A fairing in two halves clads part of a drone's 18 mm boom; design the upper half. Its colour shows the pilot which way the drone faces, so two of the six on each drone are bright, and all live in the sun. Taking the fairing's middle on the boom's axis as datum, the motor pod begins 73.5 mm outboard, and the boom has a 2.2 mm hole in its crown at 26.5 mm outboard. The lower half, 22.6 mm wide at the seam with a 1 mm wall, meets this one at the axis. In each side it has 17 x 4 mm windows 53 mm either way from the middle, starting 1.5 mm below the seam, and at the middle a 16 mm wide barbed tab that hooks 1.7 mm above the seam. Only air and hands load it. It goes on without tools; 900 a year.

ASA keeps its colour outdoors and is springy enough for snap tabs, so the half is injection moulded in it, in orange or black from one mould.

The body is 147 mm long, which brings it up to the pod, and 22.6 mm wide, with a rounded ridge and coned ends. The wall is 1 mm. Two inner ribs rest on the boom, and the outboard one has a 1.9 mm pip that drops into the boom's hole, so the fairing can neither slide nor turn.

Four tabs, two a side, reach below the seam into the lower half's windows. They are 0.95 mm thick at the neck, stand 0.185 mm off the boom at the seam, and have barbs that stand out 0.65 mm. A window in the middle of each side takes the other half's tab. A shallow groove outlines each tab's panel. The ends lean in from the seam for release from the mould.

CAD program (CadQuery, mm):

```python
"""Sleeve top."""

import math
import cadquery as cq

DRAFT, CORE_DRAFT = 1.0, 0.7
BOOM_D = 18.0
KEY_H = 1.2
SLEEVE_L, SLEEVE_W, SLEEVE_SIDE_R, SLEEVE_RIDGE_R = 147.0, 22.6, 16.5, 4.0
SLEEVE_WALL = 1.0
SLEEVE_END_R, SLEEVE_NOSE = 10.8, 5.0
SLEEVE_KEY_D = 1.9
CATCH_PITCH, CATCH_L, CATCH_PLAY = 53.0, 17.0, 0.2
CATCH_BAR, CATCH_WINDOW, CATCH_PANEL, CATCH_GROOVE, CATCH_GROOVE_DEPTH = 1.5, 4.0, 7.0, 0.7, 0.3
TAB_INSIDE, TAB_OUTSIDE, TAB_BARB, TAB_TIP = 9.25, 10.15, 10.8, 9.95  # from the boom's axis


def lean(height, angle=DRAFT):
    return height * math.tan(math.radians(angle))


def core_pin(diameter, tip_z, root_z):
    """The tapered pip, of this diameter at its tip."""
    return (
        cq.Workplane("XZ")
        .polyline([(0, tip_z), (diameter / 2, tip_z), (diameter / 2 + lean(abs(root_z - tip_z), CORE_DRAFT), root_z), (0, root_z)])
        .close()
        .revolve(360, (0, 0, 0), (0, 1, 0))
    )


def sleeve_body(inset):
    """The sleeve's streamlined body with its coned ends, less inset all round."""
    offset_y, end = SLEEVE_SIDE_R - SLEEVE_W / 2, SLEEVE_L / 2 - inset
    side_r, ridge_r = SLEEVE_SIDE_R - inset, SLEEVE_RIDGE_R - inset
    # the ridge's arc is tangent to both sides
    reach = side_r - ridge_r
    ridge_z = math.sqrt(reach**2 - offset_y**2)
    y, z = offset_y * ridge_r / reach, ridge_z * side_r / reach
    lens = (
        cq.Workplane("YZ")
        .moveTo(-y, z)
        .threePointArc((0, ridge_z + ridge_r), (y, z))
        .threePointArc((side_r - offset_y, 0), (y, -z))
        .threePointArc((0, -ridge_z - ridge_r), (-y, -z))
        .threePointArc((offset_y - side_r, 0), (-y, z))
        .close()
        .extrude(SLEEVE_L / 2, both=True)
    )
    rim, flare = SLEEVE_END_R - inset / 2, 2 * SLEEVE_NOSE
    ends = (
        cq.Workplane("XY")
        .polyline([(-end, 0), (end, 0), (end, rim), (end - flare, rim + flare), (flare - end, rim + flare), (-end, rim)])
        .close()
        .revolve(360, (0, 0, 0), (1, 0, 0))
    )
    return lens.intersect(ends)


def sleeve_side(end):
    """Side view of a half, whose ends lean in from the seam."""
    height = SLEEVE_SIDE_R
    return (
        cq.Workplane("XZ")
        .polyline([(-end, 0), (end, 0), (end - lean(height), height), (lean(height) - end, height)])
        .close()
    )


def sleeve_room():
    """The hollow of a sleeve half: between its end walls and ribs, and along the boom."""
    height, rib, pip = SLEEVE_SIDE_R, SLEEVE_WALL / 2, core_pin(SLEEVE_KEY_D, BOOM_D / 2 - KEY_H, SLEEVE_SIDE_R)
    room = sleeve_body(SLEEVE_WALL).intersect(sleeve_side(SLEEVE_L / 2 - SLEEVE_WALL).extrude(SLEEVE_W, both=True))
    wall = (
        cq.Workplane("XZ")
        .polyline([(-rib, 0), (rib, 0), (rib + lean(height), height), (-rib - lean(height), height)])
        .close()
        .extrude(SLEEVE_W, both=True)
    )
    for x in (-CATCH_PITCH / 2, CATCH_PITCH / 2):
        room = room.cut(wall.translate((x, 0, 0)))
    boom = cq.Workplane("YZ").circle(BOOM_D / 2).extrude(SLEEVE_L, both=True)
    return room.union(boom).cut(pip.translate((CATCH_PITCH / 2, 0, 0)))


END_CATCHES, MID_CATCH = (-CATCH_PITCH, CATCH_PITCH), (0.0,)
tabs = END_CATCHES
windows = MID_CATCH

catch = -CATCH_BAR - CATCH_PLAY
tip = CATCH_PLAY - CATCH_BAR - CATCH_WINDOW
grooves = (
    cq.Workplane("XZ")
    .pushPoints([(x, 0) for x in tabs])
    .rect(CATCH_L, 2 * CATCH_PANEL)
    .pushPoints([(x, 0) for x in tabs])
    .rect(CATCH_L - 2 * CATCH_GROOVE, 2 * (CATCH_PANEL - CATCH_GROOVE))
    .extrude(SLEEVE_W, both=True)
    .cut(sleeve_body(CATCH_GROOVE_DEPTH))
)

foot, head = CATCH_L / 2 - 2 * CATCH_PLAY - lean(CATCH_PANEL - tip), CATCH_L / 2 - 2 * CATCH_PLAY
tab_front = (
    cq.Workplane("XZ")
    .polyline([(-foot, tip), (foot, tip), (head, CATCH_PANEL), (-head, CATCH_PANEL)])
    .close()
    .extrude(SLEEVE_W, both=True)
)
tab = (
    cq.Workplane("YZ")
    .polyline([
        (TAB_INSIDE, tip), (TAB_TIP, tip), (TAB_BARB, catch - 0.5), (TAB_BARB, catch), (TAB_OUTSIDE, catch), (TAB_OUTSIDE, 0),
        (TAB_BARB, 0), (TAB_BARB, CATCH_BAR), (TAB_INSIDE, CATCH_PANEL), (TAB_INSIDE - lean(CATCH_PANEL - tip, CORE_DRAFT), CATCH_PANEL),
    ])
    .close()
    .extrude(CATCH_L / 2 - CATCH_PLAY, both=True)
    .intersect(tab_front)
    .mirror("XZ", union=True)
)

half = (
    sleeve_body(0)
    .intersect(sleeve_side(SLEEVE_L / 2).extrude(SLEEVE_W, both=True))
    .cut(sleeve_room())
)
for x in tabs:
    half = half.union(tab.translate((x, 0, 0)))
half = half.cut(grooves)
for x in windows:
    window = cq.Workplane("XY").box(CATCH_L, 2 * SLEEVE_W, CATCH_WINDOW, centered=(True, True, False))
    half = half.cut(window.translate((x, 0, CATCH_BAR)))

result = half
```
